Design the housing of an oil-filled rotary vane brake for a knee-training machine; the vane's seal sweeps its bore, at up to 100 bar. Measured from the shaft axis and the mid-length plane, an end plate enters from each side with a spigot 100 mm across and 10 mm long, the spigot faces stand 60 mm apart with a 59.95 mm rotor between them, and each spigot has an O-ring 3 to 7 mm back from its face. Eight M10 tie bolts on a 124 mm circle, one of them straight below the axis, pull the plates together, and a valve block seals on a flat 72 mm below the axis, with two 8 mm oil ways 22 mm to either side at mid-length and four M8 screws 22 mm across and 28 mm along from its centre. We need 60 a year.

The spigots and the chamber fix the length: 60 + 2 × 10 = 80 mm. That length also sets the rotor's end play of 0.025 mm a side, so both ends are ground, 80 mm apart within 0.01 and parallel within 0.01. The bore is ground to 100 H6 and Ra 0.4 for the vane's seal.

I turn it to 160 mm across from C45 hollow bar of about 170 mm, then mill the flat. The thinnest place is there: 72 − 50 leaves 22 mm, and the lowest bolt hole takes 11 of it. At 100 bar the remaining 11 mm carries 10 × 50/11 = 45 MPa.

Each mouth opens to 102 mm over 2.5 mm. It leads the O-ring in and ends before the place where the ring rests, 3 mm inside. The M8 threads are blind, 13 mm deep, and leave about 8 mm of steel to the bore, so no oil reaches them.

CAD program (CadQuery, mm):

```python
"""Barrel. z runs along the shaft's axis from one end face, so that mid-length lies at z = 40; -y points down, to the flat."""

import math
import cadquery as cq

CHAMBER_D = 100
CHAMBER_W = 60
BARREL_D, BARREL_FLAT, BARREL_MOUTH, SPIGOT = 160, 72, (102, 2.5), 10
TIE_CIRCLE, TIE_BOLTS = 124, 8
PORT_Y = 22
OIL_WAY = 8
MANIFOLD_SCREWS = (28, 22)
PITCH = 1.25  # M8
TAP_DRILL = 6.8  # M8
CLEAR = 11  # M10
SIDES = (-1, 1)
EDGE = 1

BARREL_L = CHAMBER_W + 2 * SPIGOT
mouth_d, mouth_l = BARREL_MOUTH

# the turned barrel, with its chamfers and the tapered mouths of its bore
barrel = (
    cq.Workplane("XZ")
    .polyline([
        (BARREL_D / 2 - EDGE, 0),
        (BARREL_D / 2, EDGE),
        (BARREL_D / 2, BARREL_L - EDGE),
        (BARREL_D / 2 - EDGE, BARREL_L),
        (mouth_d / 2, BARREL_L),
        (CHAMBER_D / 2, BARREL_L - mouth_l),
        (CHAMBER_D / 2, mouth_l),
        (mouth_d / 2, 0),
    ])
    .close()
    .revolve(360, (0, 0), (0, 1))
)

# the manifold's seat
below = cq.Workplane("XY").box(BARREL_D, BARREL_D, BARREL_L, centered=(True, False, False))
barrel = barrel.cut(below.translate((0, -BARREL_FLAT - BARREL_D, 0)))

# tie bolts
ties = (
    cq.Workplane("XY")
    .polarArray(TIE_CIRCLE / 2, 0, 360, TIE_BOLTS)
    .circle(CLEAR / 2)
    .extrude(BARREL_L)
)
barrel = barrel.cut(ties)

# oil ways, from the seat into the chamber
oil_ways = (
    cq.Workplane("XZ", origin=(0, -BARREL_FLAT, BARREL_L / 2))
    .pushPoints([(s * PORT_Y, 0) for s in SIDES])
    .circle(OIL_WAY / 2)
    .extrude(-31)
)
barrel = barrel.cut(oil_ways)

# blind M8 holes for the manifold's screws
tap_depth = 13
drill_depth = tap_depth + 3 * PITCH
tapped = (
    cq.Workplane("XY")
    .polyline([
        (0, 0),
        (8 / 2, 0),
        (8 / 2, tap_depth),
        (TAP_DRILL / 2, tap_depth),
        (TAP_DRILL / 2, drill_depth),
        (0, drill_depth + TAP_DRILL / 2 / math.tan(math.radians(70))),
    ])
    .close()
    .revolve(360, (0, 0), (0, 1))
)
along, across = MANIFOLD_SCREWS
for a in SIDES:
    for b in SIDES:
        barrel = barrel.cut(tapped.translate((b * across, -BARREL_FLAT, BARREL_L / 2 + a * along)))

result = barrel
```
